The elbow of a small robot arm turns on a fixed post that stands on the lower link. From its seat on the link as datum, the post is centred in a 42 mm recess and held by four M3 screws from below on a 31 mm circle. It carries two 6801 bearings (12 x 21 x 5 mm) with their undersides at 11.5 and 41.5 mm, and then a toothed pulley from 75 to 92 mm, held against turning by a 2 x 2 x 6 mm key. Two loose sleeves of 12.2 mm bore fill the gaps, one between the bearings and one from the upper bearing to the pulley, so that one M12x1 nut on top clamps the whole stack. The hub that turns on the bearings is 37.7 mm across, and its underside is at 11.5 mm too. A 2 mm vacuum tube comes in sideways at 3.5 mm height and leaves at the top. The upper arm loads the post with 13 N and 1.5 N m. The bearings must slip on by hand and still sit without noticeable play.

A 12 mm post with a 6 mm bore for the tube is strong enough. Beside the lower bearing's shoulder it is 11.69 mm thick, and 1.5 N m gives about 10 MPa. I turn it from 303 stainless, which needs no coating on its fits.

The foot is 42 mm across and 10.5 mm high, with M3 threads right through. The bearing shoulder stands 1 mm above it, so the turning hub clears the foot. A 5 mm groove, 6 mm deep, lets the tube in from one side, and the bore widens to 12 mm there so that the tube can bend upwards.

The seats are ground to 11.988 ±0.004 mm, so the rings slip on at every limit of size. Between the seats the post is relieved by 0.15 mm: only short lengths need grinding, and the rings pass freely. The keyseat is just 1.2 mm deep because the post is hollow. The post is 96 mm high.

The model, in build123d:

```python
"""Elbow post."""

import math
from build123d import *

def polar(r, angle, at=(0, 0)):
    return (at[0] + r * math.cos(math.radians(angle)), at[1] + r * math.sin(math.radians(angle)))


def circle_of(r, count, start=0, at=(0, 0)):
    return [polar(r, start + 360 * k / count, at) for k in range(count)]


FIT = 0.04
LEAD = 0.5  # lead-in chamfers
RELIEF, RELIEF_W = 0.7, 1.6  # behind the fine threads
JOINT_SLIP = 0.012
WAIST, WAIST_RAMP, SEAT_OVER = 0.15, 0.6, 1.5  # depth of a relief, length of its ramps, and how far a seat runs past its ring to centre the sleeve
LINK_FLOOR = 4
IDLER_BASES = (11, 18)
JOINT_BEARING, JOINT_SHOULDER, JOINT_BORE, JOINT_MOUTH = (12, 21, 5), 14.5, 6, 0.8  # 6801
FOOT_Z, FOOT_R, FOOT_TOP, FOOT_SCREWS, GROOVE_W, GROOVE_DEEP = 152.5, 21, 163, circle_of(15.5, 4, 45), 5, 6
HUB_Z = 164
HUB_BEARING_Z = 194
UPPER_Z = 213
WRIST_BELT_Z = UPPER_Z + LINK_FLOOR + IDLER_BASES[1] + 5
ARM_PULLEY_Z, ARM_PULLEY_T, SHAFT_TOP = WRIST_BELT_Z - 4.5, 9, WRIST_BELT_Z + 8.5
KEY, KEY_L, KEY_DEEP, KEY_Z = 2, 6, 1.2, WRIST_BELT_Z - 1  # smaller than DIN 6885 gives for 12 mm, as the shafts are hollow
UNDER = (Align.CENTER, Align.CENTER, Align.MAX)


def bottom(points, z):
    return [Pos(x, y, z) * Rot(180, 0, 0) for x, y in points]


def drill(places, d, depth):
    with Locations(*places):
        Cylinder(d / 2, depth, align=UNDER, mode=Mode.SUBTRACT)


def slab(x, y, z, mode=Mode.ADD):
    """A box between the given pairs of coordinates."""
    with Locations((sum(x) / 2, sum(y) / 2, sum(z) / 2)):
        Box(abs(x[1] - x[0]), abs(y[1] - y[0]), abs(z[1] - z[0]), mode=mode)


def chamfered(points):
    """An outline's points; a third number chamfers that corner."""
    out = []
    for a, p, b in zip(points[-1:] + points, points, points[1:] + points[:1]):
        if len(p) == 2:
            out.append(p)
        else:
            out += [tuple(p[i] + (q[i] - p[i]) * p[2] / math.dist(p[:2], q[:2]) for i in (0, 1)) for q in (a, b)]
    return out


def half_section(points):
    """The face to revolve about z, from (r, z) points."""
    return Face(Wire.make_polygon([(r, 0, z) for r, z in chamfered(points)]))


def heights(points, z0):
    """A section given at the product's heights, about an origin at z0."""
    return [(p[0], p[1] - z0, *p[2:]) for p in points]


def waist(r, z0, z1):
    """The relief of a shaft between two seats of radius r."""
    return [(r, z0), (r - WAIST, z0 + WAIST_RAMP), (r - WAIST, z1 - WAIST_RAMP), (r, z1)]


def undercut(r, shoulder, way):
    """The grinding wheel's run-out, from a shoulder to its seat, which lies above it (1) or below (-1)."""
    return [(r - WAIST, shoulder), (r - WAIST, shoulder + way * WAIST_RAMP), (r, shoulder + 2 * way * WAIST_RAMP)]


JOINT_R, JOINT_THREAD = JOINT_BEARING[0] / 2, (ARM_PULLEY_Z + ARM_PULLEY_T - 0.5, SHAFT_TOP)  # M12x1 6g, with its relief below: the rings clear its crests
JOINT_RELIEF, JOINT_JOURNAL = (JOINT_THREAD[0] - RELIEF_W, JOINT_THREAD[0]), JOINT_R - JOINT_SLIP / 2
SHAFT_END = [(JOINT_JOURNAL, JOINT_RELIEF[0]), (JOINT_R - RELIEF, JOINT_RELIEF[0]), (JOINT_R - RELIEF, JOINT_THREAD[0]), (JOINT_R, JOINT_THREAD[0]), (JOINT_R, SHAFT_TOP, RELIEF), (JOINT_BORE / 2, SHAFT_TOP, JOINT_MOUTH)]
POST_HUB = (8.2, 8)
POST_WAISTS = [waist(JOINT_JOURNAL, low + JOINT_BEARING[2] + SEAT_OVER, high - SEAT_OVER) for low, high in ((HUB_Z, HUB_BEARING_Z), (HUB_BEARING_Z, ARM_PULLEY_Z - POST_HUB[1]))]
POST_UNDERCUT = undercut(JOINT_JOURNAL, HUB_Z, 1)
ELBOW_POST = heights([(JOINT_BORE / 2 + 3, FOOT_Z), (FOOT_R - FIT / 2, FOOT_Z, LEAD), (FOOT_R - FIT / 2, FOOT_TOP, LEAD), (JOINT_SHOULDER / 2, FOOT_TOP), (JOINT_SHOULDER / 2, HUB_Z),
                      *POST_UNDERCUT, *POST_WAISTS[0], *POST_WAISTS[1], *SHAFT_END, (JOINT_BORE / 2, FOOT_TOP - 1), (JOINT_BORE / 2 + 3, FOOT_TOP - 4)], FOOT_Z)


def keyseat(z):
    with BuildSketch(Plane.YZ.offset(JOINT_R - KEY_DEEP)) as seat:
        with Locations((0, z)):
            SlotOverall(KEY_L, KEY, rotation=90)
    extrude(seat.sketch, KEY, mode=Mode.SUBTRACT)


with BuildPart() as post:
    revolve(half_section(ELBOW_POST), Axis.Z)
    slab((-FOOT_R, 0), (-GROOVE_W / 2, GROOVE_W / 2), (0, GROOVE_DEEP), Mode.SUBTRACT)  # way for the vacuum tube
    drill(bottom(FOOT_SCREWS, 0), 3, FOOT_TOP - FOOT_Z)
    keyseat(KEY_Z - FOOT_Z)

result = post.part
```
